- Five push keys for the control panel of an outdoor equipment case, pressed with bare or gloved fingers.
- Datum: the first switch's centre, on the circuit board's top face. x runs along the row, z up.
- Switches at x = 0, 24.75, 40.25, 55.75 and 71.25 mm, with their tips at z = 5.
- The lid's underside is at z = 7.9 and its top at z = 10.4.
- Lid openings: one 18.6 mm square around the first switch; one 18.6 mm wide from x = 16.7 to 79.3 for the other four.
- Screw posts of 4.8 mm stand at x = -16.5 on the row's line, and 18 mm behind it at x = 27 and 69.
- Dust should not reach the switches through the openings. Dry weather, -10 to 40 °C.
- 2,000 a year.

Separate hard keys would need guides and would leave open gaps. One silicone mat makes all five keys and closes both openings, and compression moulding suits its thick and thin areas.

A skirt of 1.3 mm wall fills the 7.9 mm between board and lid, so the mat needs no fastening of its own. It is 8.2 mm high when free, and the board squeezes it by 0.3 mm as it is screwed down. A skirt of 7.9 mm would only touch both: moulded 0.2 mm short, it would leave a gap of 0.2 mm for dust, where this one is still squeezed by 0.1 mm. A 1.2 mm web under the lid joins the keys. The first key is 18 mm square. The others are 14.5 mm wide at 15.5 mm pitch, which leaves 1 mm between them, and all stand 0.4 mm proud of the lid.

Solid keys would be stiff, so each is hollow under a roof 1.8 mm thick. A 4 mm plunger hangs from that roof and ends 0.3 mm above its switch, so tolerance doesn't hold a switch down. Sides taper by 2 degrees, for release and to keep the keys from rubbing in the openings. The pressing force is to be tested.

The model, in CadQuery:

```python
"""Keypad. The origin is the case's: the first switch's centre, on the board's top face, is at (-47, -37, 144.6)."""

import cadquery as cq

CASE_TOP = 155
WALL = 2.5
KEY_Y = -37
KEY_SIZE = 18
KEY_PITCH = 15.5
POWER_KEY_X = -47
KEY_XS = [POWER_KEY_X, *(1 + KEY_PITCH * (k - 1.5) for k in range(4))]
ROOF = CASE_TOP - WALL
KEY_BOARD_Z = 144.6
SWITCH_H = 5
SQUEEZE = 0.3  # the skirt is drawn free, and reaches this far below the board's top face


def pad(x, width, length, r, start, end, draft=0):
    """A block with rounded corners, centred on the keys' line; it narrows by the draft toward its top."""
    outline = cq.Sketch().rect(width, length).vertices().fillet(r)
    return (
        cq.Workplane("XY", origin=(x, KEY_Y, start))
        .placeSketch(outline)
        .extrude(end - start, taper=draft)
    )


web = ROOF - 1.2
skirt_x0, skirt_x1 = POWER_KEY_X - 12, KEY_XS[4] + 10.5
skirt_x, skirt_w = (skirt_x0 + skirt_x1) / 2, skirt_x1 - skirt_x0
skirt_bottom = KEY_BOARD_Z - SQUEEZE

part = pad(skirt_x, skirt_w, 24, 2, skirt_bottom, ROOF)
part = part.cut(pad(skirt_x, skirt_w - 2 * 1.3, 24 - 2 * 1.3, 1, skirt_bottom, web))

for x, w in zip(KEY_XS, [KEY_SIZE] + 4 * [KEY_PITCH - 1]):
    part = part.union(pad(x, w, KEY_SIZE, 2, ROOF, CASE_TOP + 0.4, 2))
    part = part.cut(pad(x, w - 2 * 1.5, KEY_SIZE - 2 * 1.5, 1, web, CASE_TOP - 1.4, 2))

# the plungers point down at the switches
plunger_top = CASE_TOP - 1.4
for x in KEY_XS:
    plunger = (
        cq.Workplane(cq.Plane(origin=(x, KEY_Y, plunger_top), xDir=(1, 0, 0), normal=(0, 0, -1)))
        .circle(4 / 2)
        .extrude(plunger_top - (KEY_BOARD_Z + SWITCH_H + 0.3), taper=1)
    )
    part = part.union(plunger)

result = part
```
